Back cover for a small heart-shaped padlock. Datum: keyhole axis, on the body's joint face; x right, y up, seen from the keyhole's side, mm. The body's outline there has lobes of radius 8.3 about (±6.7, 8), flanks of radius 24 running into them, and a tip at y -9.3. Three posts end flush with the joint at (7.7, 11.5) and (±6.5, 0). Each carries a tenon 1.6 across and 2.15 long, to be staked. The key's 1.8 tip, coned 0.4, must find a bearing here; it may arrive 0.5 off centre. A sliding pawl lies 0.65 below the joint, over x -7.5 to 3.4, y 8.5 to 11, with a leg down to y 2, and must not tilt. Key bit (radius 4.2) and shackle pass at least 0.15 below the joint. A pull on the lock puts about 12 N sideways on one tenon. Visible, indoors; 20,000 yearly.

Outline, pad, holes and countersinks suit one zinc die casting, brass-plated because it shows. The plate follows the body's outline, 1.6 thick, with 2 degrees of draft and a 0.5 edge radius.

The tenon holes are 1.8, with 0.2 of play. Outside they open to 2.4 over a depth of 0.6. The tenons stand 2.15 - 1.6 = 0.55 proud, 1.1 mm³ of metal, and the countersink round each takes 0.9, so staking fills it if only the tenon's end is worked, as an orbital tool does. A straight blow would also swell the shank into the gap round it, which takes another 0.5, and could leave the countersink a third empty.

The key's bearing is a 2.0 hole with a 90 degree countersink, 2.6 wide, on the inside. With the coned tip it catches an error of 1.3 - 0.5 = 0.8.

A pad 0.5 high stands over the pawl's bar and the top of its leg, leaving 0.15 of play, so the pawl cannot tilt far. It stops at y 6, outside the bit's circle. The rest of the inner face stays flat for bit and shackle.

The model, in FreeCAD:

```python
"""Lock cover. The origin is on the keyhole axis, 1.4 inside the body from the joint; z points into the body, so the plate runs from z = -1.4 to -3."""

from math import atan2, cos, degrees, radians, sin, sqrt, tan

import FreeCAD as App
import Part
from FreeCAD import Vector

LOCK_T = 6
EDGE_R = 0.5
DRAFT = 2
LOBE_X, LOBE_Y, LOBE_R, FLANK_R, FLANK_FROM = 6.7, 8, 8.3, 24, 19
TIP_R, CLEFT_R = 2.5, 0.6
ROOM = 2.8
SHACKLE_D = 2.4
SHACKLE_R = 7.7
PIVOT = (SHACKLE_R, 11.5)
POST_PLAY = 0.2
POSTS = [PIVOT, (-6.5, 0), (6.5, 0)]
TENON_D = 1.6
STAKE_D = 2.4
STAKE_H = 0.6
PAWL_T, PAWL_BITE, PAWL_TRAVEL, PLAY, GUIDE_GAP = 1.5, 1, 1.5, 0.1, 0.25
PAWL_CATCH = 8.5
PAWL_TOP = 11
PAWL_BACK = 3.4
BIT_R = 4.2
BIT_T = 2
BIT_EDGE = 0.4
PILOT_D = 1.8
KEY_TURN = 205
NOSE_X = -SHACKLE_R + SHACKLE_D / 2 - PAWL_BITE
BIT_TIP_X = (BIT_EDGE - BIT_T / 2) * cos(radians(KEY_TURN)) + (BIT_EDGE - BIT_R) * sin(radians(KEY_TURN))  # past upright, the tip pushes square on the talon
TALON_X = BIT_TIP_X + BIT_EDGE - PAWL_TRAVEL
BED_H = (ROOM - PAWL_T) / 2 - 1.5 * PLAY


def arc(x, y, radius, start, end):
    """An arc about (x, y), between two angles in degrees."""
    points = [
        Vector(x + radius * cos(radians(a)), y + radius * sin(radians(a)), 0)
        for a in (start, (start + end) / 2, end)
    ]
    return Part.Arc(*points).toShape()


def heart(inset=0):
    """Two round lobes, and two flanks that run from them to the tip."""
    x = LOBE_X - (FLANK_R - LOBE_R) * cos(radians(FLANK_FROM))
    y = LOBE_Y + (FLANK_R - LOBE_R) * sin(radians(FLANK_FROM))
    # centres of the tip and cleft rounds, and the angles where they meet flank and lobe
    tip_y = y - sqrt((FLANK_R - TIP_R) ** 2 - x ** 2)
    cleft_y = LOBE_Y + sqrt((LOBE_R + CLEFT_R) ** 2 - LOBE_X ** 2)
    tip = degrees(atan2(tip_y - y, -x))
    cleft = degrees(atan2(cleft_y - LOBE_Y, -LOBE_X))
    return Part.Wire([
        arc(0, tip_y, TIP_R - inset, -180 - tip, tip),
        arc(x, y, FLANK_R - inset, tip, -FLANK_FROM),
        arc(LOBE_X, LOBE_Y, LOBE_R - inset, -FLANK_FROM, cleft),
        arc(0, cleft_y, CLEFT_R + inset, cleft - 180, -cleft),
        arc(-LOBE_X, LOBE_Y, LOBE_R - inset, 180 - cleft, 180 + FLANK_FROM),
        arc(-x, y, FLANK_R - inset, 180 + FLANK_FROM, 180 - tip),
    ])


def heart_slab(thickness):
    """The drafted, round-edged outside of the body and of the cover, from their joint at z = 0."""
    top = heart(thickness * tan(radians(DRAFT))).translated(Vector(0, 0, thickness))
    slab = Part.makeLoft([heart(), top], True, True)
    rim = [e for e in slab.Edges if all(abs(v.Z - thickness) < 1e-4 for v in e.Vertexes)]
    return slab.makeFillet(EDGE_R, rim)


def pawl_bed(z):
    """The pad, on body and cover alike, that keeps the pawl in the middle of the pocket."""
    x0, x1 = NOSE_X + 2.5, TALON_X - 3 * PLAY
    y0, y1 = PAWL_CATCH - GUIDE_GAP - PLAY, PAWL_TOP + GUIDE_GAP + PLAY
    return Part.Face(Part.makePolygon([
        Vector(x0, y0, z),
        Vector(x1, y0, z),
        Vector(x1, BIT_R + 1.4, z),
        Vector(PAWL_BACK, BIT_R + 1.4, z),
        Vector(PAWL_BACK, y1, z),
        Vector(x0, y1, z),
        Vector(x0, y0, z),
    ]))


joint, pilot = Vector(0, 0, -ROOM / 2), (PILOT_D + POST_PLAY) / 2
bed = pawl_bed(joint.z).makeOffset2D(-4 * PLAY, join=2).extrude(Vector(0, 0, BED_H))

part = (
    heart_slab((LOCK_T - ROOM) / 2)
    .rotated(Vector(0, 0, 0), Vector(0, 1, 0), 180)
    .translated(joint)
    .fuse(bed)
)

part = part.cut(Part.makeCylinder(pilot, LOCK_T, Vector(0, 0, -LOCK_T)))
part = part.cut(Part.makeCone(pilot, pilot + 0.3, 0.3, joint - Vector(0, 0, 0.3)))
for x, y in POSTS:
    part = part.cut(Part.makeCylinder((TENON_D + POST_PLAY) / 2, LOCK_T, Vector(x, y, -LOCK_T)))
    part = part.cut(Part.makeCone(STAKE_D / 2, (TENON_D + POST_PLAY) / 2, STAKE_H, Vector(x, y, -LOCK_T / 2)))

result = part
Part.show(result)
```
